Two thin leads run from a toy car's tilting solar panel down to its motor. This part guards them and keeps them in their slots. Datum: the centre of the ball on which the panel's tray pivots; "rear" follows the motor's axis.

- Lower end: two pins of 1.7 mm, 6.6 mm to each side. The floor around them is 19.8 mm below, with 1.8 mm of height under a clamp. The openings are 6.1 mm wide and end 4.6 mm behind.
- Upper end: the tray slopes down rearward at 21° in its middle setting. Its support ribs are 7.5 mm above the ball, square to the tray, with 2 mm of height over them. Two rear lips, 9.6 mm behind the ball along the tray, leave a gap of 16.4 mm. The lead slots are 7.2 mm behind it, also along the tray, and 2.2 mm to each side; they open upward, level with the ribs.
- Leads: 1.3 mm, between this part and the ball.
- The panel tips 38° fore and aft and 32° sideways, and turns 45° each way. The pull back on it must stay under 10 N mm.
- Sunlight, child's assembly, 100,000 a year.

It has to bend every time the panel is aimed, yet hardly pull on it. That calls for a soft elastomer, and I use TPE of 55 Shore A, 1.8 mm thick to suit the clamp.

It is injection moulded in its finished bow, with an outer radius of 12.35 mm. Moulded flat, it would push on the panel even in the middle setting. Grooves 0.45 mm deep cross the inner face every 2.4 mm. The 1.35 mm left there has (1.35/1.8)³ = 42% of the full bending stiffness. I estimate 7 N mm at worst, with leads and panel weight included.

The head is a bar 34.8 mm wide, which can't pass the 16.4 mm gap between the lips. It lies on the tray's ribs and covers the lead slots. Below it the strap forks into two arms, one behind each lead. Each tail has a 1.8 mm hole for its pin.

CAD program (CadQuery, mm):

```python
"""Strap, drawn in the motor's frame: x runs rearward along the motor's axis, z up and square to it.

The brief's datum, the ball's centre, is at x = 49, z = 16.5 here.
"""

from math import cos, degrees, radians, sin
import cadquery as cq

MOTOR_SLOPE = 35
PANEL_TILT = 14  # nose down, as set
BALL_X, BALL_Z = 49, 16.5  # the ball's centre in the motor's frame
MOTOR_X = 17.5
CAN_L = 26.5
BELL_FLANGE = 1.4
MOTOR_L = CAN_L + BELL_FLANGE
CAP_FROM, CAP_TO = MOTOR_X + MOTOR_L, 53.6
BAR_HALF = 11.5
PORT_H = 3.3
PIN_Y = 6.6
PIN_D = 1.7
TRAY_REAR = 11.2
LIP_T = 1.6
STRAP_T, STRAP_R, STRAP_TOP = 1.8, 12.35, 9.3  # STRAP_TOP: its outer face in the tray
STRAP_HALF_HEAD, STRAP_HALF_TAIL, FORK_HALF, FORK_HALF_TAIL, FORK_Z = 7.9, 9.6, 3, 4.3, 16.8
GROOVE_PITCH, GROOVE_R, GROOVE_DEPTH = 2.4, 0.6, 0.45
HEAD_L, HEAD_HALF = 3.6, 17.4
TAIL_FROM = CAP_FROM + 0.8
TAIL_HOLE = PIN_D + 0.1
STRAP_LEAN = MOTOR_SLOPE - PANEL_TILT  # between the strap's head and its tails
TRAY_IN_MOTOR = cq.Plane(
    origin=(BALL_X, 0, BALL_Z),
    xDir=(cos(radians(STRAP_LEAN)), 0, -sin(radians(STRAP_LEAN))),
    normal=(sin(radians(STRAP_LEAN)), 0, cos(radians(STRAP_LEAN))),
)
STRAP_Z = STRAP_R - PORT_H  # the centre of the strap's bow
STRAP_X = BALL_X + (STRAP_TOP - STRAP_R - (STRAP_Z - BALL_Z) * cos(radians(STRAP_LEAN))) / sin(radians(STRAP_LEAN))


def mirrored(half):
    """A whole outline from the half that has x >= 0."""
    return [*half, *[(-x, y) for x, y in reversed(half) if x]]


def polar(radius, angle):
    return radius * cos(radians(angle)), radius * sin(radians(angle))


LIP_X = TRAY_REAR - LIP_T


def in_motor(x, z):
    """A point of the tray's middle plane, as x and z of the motor's frame."""
    point = TRAY_IN_MOTOR.toWorldCoords((x, 0, z))
    return point.x, point.z


def on_bow(radius, angle):
    x, z = polar(radius, angle)
    return STRAP_X + x, STRAP_Z + z


BOW_FROM, BOW_TO = 90 - STRAP_LEAN, -90
HEAD_TO = LIP_X - 0.05

# moulded in its bow rather than flat
inner = STRAP_R - STRAP_T
step = degrees(GROOVE_PITCH / inner)
strap = (
    cq.Workplane("XZ")
    .moveTo(*in_motor(HEAD_TO - 1, STRAP_TOP))
    .lineTo(*on_bow(STRAP_R, BOW_FROM))
    .threePointArc(on_bow(STRAP_R, 0), on_bow(STRAP_R, BOW_TO))
    .lineTo(TAIL_FROM, STRAP_Z - STRAP_R)
    .lineTo(TAIL_FROM, STRAP_Z - inner)
    .lineTo(*on_bow(inner, BOW_TO))
    .threePointArc(on_bow(inner, 0), on_bow(inner, BOW_FROM))
    .lineTo(*in_motor(HEAD_TO - 1, STRAP_TOP - STRAP_T))
    .close()
    .extrude(BAR_HALF, both=True)
)

# grooves leave ribs on the inner face
sunk = inner + GROOVE_DEPTH - GROOVE_R
bow_grooves = [on_bow(sunk, BOW_TO + k * step) for k in range(int((BOW_FROM - BOW_TO) / step) + 1)]
tail_grooves = [
    (STRAP_X - k * GROOVE_PITCH, STRAP_Z - sunk)
    for k in range(1, int((STRAP_X - CAP_TO) / GROOVE_PITCH) + 2)
]
grooves = (
    cq.Workplane("XZ")
    .pushPoints(bow_grooves + tail_grooves)
    .circle(GROOVE_R)
    .extrude(BAR_HALF + 1, both=True)
)
strap = strap.cut(grooves)

# it widens from head to tails, and forks into two arms
width = (
    cq.Workplane("YZ", origin=(CAP_FROM, 0, 0))
    .polyline(mirrored([
        (STRAP_HALF_TAIL, -PORT_H - 1),
        (STRAP_HALF_TAIL, STRAP_Z),
        (STRAP_HALF_HEAD, STRAP_Z + inner - 1),
        (STRAP_HALF_HEAD, STRAP_Z + 2 * STRAP_R),
    ]))
    .close()
    .extrude(4 * STRAP_R)
)
fork = (
    cq.Workplane("YZ", origin=(CAP_FROM, 0, 0))
    .polyline(mirrored([
        (FORK_HALF_TAIL, -PORT_H - 2),
        (FORK_HALF_TAIL, STRAP_Z - 3),
        (FORK_HALF, FORK_Z),
    ]))
    .close()
    .extrude(4 * STRAP_R)
    .edges("|X").edges(">>Z[1]").fillet(20)
    .edges("|X").edges(">>Z").fillet(FORK_HALF - 0.3)
)
strap = strap.intersect(width).cut(fork)

# the head hooks behind the tray's lips
head = (
    cq.Workplane(TRAY_IN_MOTOR)
    .workplane(offset=STRAP_TOP - STRAP_T)
    .moveTo(HEAD_TO - HEAD_L / 2, 0)
    .rect(HEAD_L, 2 * HEAD_HALF)
    .extrude(STRAP_T)
    .edges(cq.selectors.ParallelDirSelector(TRAY_IN_MOTOR.zDir))
    .fillet(0.5)
)
pin_holes = (
    cq.Workplane("XY", origin=(BALL_X, 0, STRAP_T / 2 - PORT_H))
    .pushPoints([(0, PIN_Y), (0, -PIN_Y)])
    .circle(TAIL_HOLE / 2)
    .extrude(STRAP_T, both=True)
)
strap = strap.union(head).cut(pin_holes)

result = strap
```
